- Keeps the sliding lens barrel of a microscope objective from turning while it moves 2 mm along its axis.
- All radii are from the optical axis; the screw points straight at it.
- Mount barrel: M2 x 0.4 tapped hole; flat 3 mm spot face at 9.8 mm radius; inner wall at 8.25 mm.
- Lens barrel: surface at 7.75 mm radius; slot 1.6 mm wide with its floor at 6.5 mm. Only a smooth surface may touch the slot.
- Sleeve: covers the screw with a bore of 10.73 mm radius.
- Turning load: a 1 N wipe at 3.3 mm radius, under 0.5 N at the slot.
- Grease and traces of immersion oil are present. It is removed for service.
- 20,000 are needed a year.

At 20,000 a year a small headed screw costs less than a turned one, so I cold head it from 304 stainless wire and roll the thread.

The thread stops 1.7 mm under the head, at 8.1 mm radius, 0.35 mm short of the lens barrel. A plain 1.5 mm point carries on to 6.8 mm radius. It enters the slot by 0.95 mm, stays 0.3 mm off the floor and has 0.1 mm of play across the slot. The load is under 0.5 N, so this short point is enough.

The head is 2.8 mm across to fit the spot face, and 0.7 mm high. Its top lies at 10.5 mm radius, leaving 0.23 mm under the sleeve at the middle and 0.16 mm at the head's rounded edge, where the curved bore comes closest. The screw therefore can't work its way out, and it can be fitted dry. A 0.4 mm slot takes a screwdriver.

Rolling leaves 0.4 mm of plain neck under the head, 1.74 mm across. A hole tapped right up to the spot face is at most 1.68 mm inside its thread, so the neck jams in it and the head can stand up to 0.4 mm high, too high for the sleeve. I therefore ask the mount barrel's designer to open the hole to 2.1 mm for the first 0.5 mm below the spot face, which a step on the spot-facing tool can do. The neck then lies free and the head seats on a ring 0.35 mm wide. That leaves 1.05 mm of thread, about 2.6 turns, which is enough for this load.

The part in build123d (millimetres):

```python
"""Guide screw. z = 0 is the underside of the head, at 9.8 mm radius from the optical axis; +z points outward."""

import math
from build123d import *

SHOULDER_AT, BEHIND_SHOULDER = 44.74, 4.5
STROKE = 2
PITCH = 0.5
RELIEF = 1.1
EDGE = 0.15
RMS_D = 20.24
RMS_PITCH = 0.706
RMS_L = 3.4
FLANGE_T = 1.3
MOUNT_AT = 12.5
SLEEVE_THREAD, SLEEVE_THREAD_L = 22, 4
STOP_THREAD, STOP_THREAD_L = 17.5, 4.2
MOUNT_SHOULDER = SHOULDER_AT - MOUNT_AT
MOUNT_FLANGE, MOUNT_L = MOUNT_SHOULDER - FLANGE_T, MOUNT_SHOULDER + RMS_L
SLEEVE_AT = 2
SLEEVE_L = SHOULDER_AT - FLANGE_T - SLEEVE_AT
BACK_T = BEHIND_SHOULDER - RMS_L
SPRING_AT = 35.8
SPRING_L = 8.5
SPIGOT_L = 3.8
STOP_AT = SPRING_AT + SPRING_L - SPIGOT_L
STOP_L = SHOULDER_AT + BEHIND_SHOULDER - STOP_AT
CAP_L = 9.7
CAP_FLOOR = 4.2
CAP_THREAD = 13
REGISTER_L = 1.5
BARREL_AT = 4.5
BARREL_L = STOP_AT - STROKE - BARREL_AT
RING_THREAD = 12
RING_THREAD_L = 4.5
RING_L = 3.5
GUIDE_THREAD, GUIDE_PITCH, SHANK_L, GUIDE_L, DOG_D = 2, 0.4, 1.7, 3, 1.5  # only the plain dog point enters the slot
SHANK_D = GUIDE_THREAD - 0.65 * GUIDE_PITCH  # the blank for rolling; its plain neck needs the 2.1 mm relief in the mount barrel's hole
HEAD_D, HEAD_H, HEAD_R, HEAD_SLOT = 2.8, 0.7, 0.2, 0.4


def thread(male, d, z0, z1, pitch=PITCH):
    return {"male": male, "d": d, "pitch": pitch, "from": [0, 0, z0], "to": [0, 0, z1]}


THREADS = {"rms": thread(True, RMS_D, MOUNT_SHOULDER + RELIEF, MOUNT_L, RMS_PITCH),
           "mount outside": thread(True, SLEEVE_THREAD, MOUNT_FLANGE - RELIEF - SLEEVE_THREAD_L, MOUNT_FLANGE - RELIEF),
           "mount rear": thread(False, STOP_THREAD, MOUNT_L - STOP_THREAD_L, MOUNT_L),
           "sleeve": thread(False, SLEEVE_THREAD, SLEEVE_L - RELIEF - SLEEVE_THREAD_L, SLEEVE_L),
           "stop": thread(True, STOP_THREAD, SPIGOT_L, STOP_L - BACK_T - RELIEF),
           "cap": thread(False, CAP_THREAD, CAP_FLOOR + RELIEF, CAP_L - REGISTER_L - PITCH),
           "barrel front": thread(True, CAP_THREAD, 0, CAP_L - BARREL_AT - REGISTER_L - RELIEF),
           "barrel rear": thread(False, RING_THREAD, BARREL_L - RING_THREAD_L, BARREL_L),
           "ring": thread(True, RING_THREAD, 0, RING_L),
           "guide screw": thread(True, GUIDE_THREAD, -SHANK_L, -GUIDE_PITCH, GUIDE_PITCH)}


def span(name):
    return THREADS[name]["from"][2], THREADS[name]["to"][2]


def rod(d, z0, z1, mode=Mode.ADD):
    with Locations((0, 0, (z0 + z1) / 2)):
        Cylinder(d / 2, z1 - z0, mode=mode)


def rims(piece, *places):
    """The round edges at these (diameter, z) places."""
    return [e for e in piece.edges().filter_by(GeomType.CIRCLE)
            if any(math.dist((2 * e.radius, e.arc_center.Z), place) < 0.001 for place in places)]


with BuildPart() as p:
    rod(HEAD_D, 0, HEAD_H)
    fillet(rims(p, (HEAD_D, HEAD_H)), HEAD_R)
    with Locations((0, 0, HEAD_H)):
        Box(HEAD_D, HEAD_SLOT, HEAD_H, mode=Mode.SUBTRACT)
    rod(SHANK_D, -SHANK_L, 0)
    rod(GUIDE_THREAD, *span("guide screw"))
    rod(DOG_D, -GUIDE_L, 0)
    chamfer(rims(p, (GUIDE_THREAD, -SHANK_L), (DOG_D, -GUIDE_L)), EDGE)

result = p.part
```
